This seal lies between a motor's terminal box and its lid and must keep out water jets (IP55).

Both parts are 80 mm square outside, with 6 mm corner radii. The box's rim is a flat land, 4 mm wide along three sides and 7 mm along the fourth, with a solid post in each corner. The lid is flat from its edge to 31 mm from the centre. Four M4 screws on a 68 mm square pull the lid down, and the joint is meant to close to 1.2 mm.

Wires and live studs fill the middle of the box, so it must stay open. The lid is taken off whenever the motor is wired. 6,000 a year.

A flat ring is enough here, because both faces are flat and the screws are close together. It is nitrile sheet, 1.5 mm thick, so closing to 1.2 mm squeezes it by a fifth. A steel-rule die cuts it in one stroke.

The outside is 79 mm square, 0.5 mm inside the lid's edge all round, so it doesn't show or catch. The opening is 68 mm square, which makes the sides 5.5 mm wide: they overhang the 4 mm land by 2 mm inside, and lie wholly on the 7 mm one.

The screws stand where the opening's corners would be. I round those corners to 13.5 mm, which brings rubber right round each 4.5 mm hole. The narrowest web is about 3 mm, so the corners seal and the gasket doesn't tear when it is lifted off.

The part in CadQuery (millimetres):

```python
"""Lid gasket."""

import cadquery as cq

CLEAR = {3: 3.4, 4: 4.5, 5: 5.5, 6: 6.6, 8: 9}
BOX_CORNER = 6
GASKET_T = 1.5
GASKET_CORNER = 13.5
LID_W = 80
LID_SCREWS = 68


opening = (
    cq.Workplane("XY")
    .rect(LID_SCREWS, LID_SCREWS)
    .extrude(GASKET_T)
    .edges("|Z")
    .fillet(GASKET_CORNER)
)

gasket = (
    cq.Workplane("XY")
    .rect(LID_W - 1, LID_W - 1)
    .extrude(GASKET_T)
    .edges("|Z")
    .fillet(BOX_CORNER)
    .cut(opening)
    .faces(">Z")
    .workplane(origin=(0, 0, GASKET_T))
    .rect(LID_SCREWS, LID_SCREWS, forConstruction=True)
    .vertices()
    .hole(CLEAR[4])
)

result = gasket
```
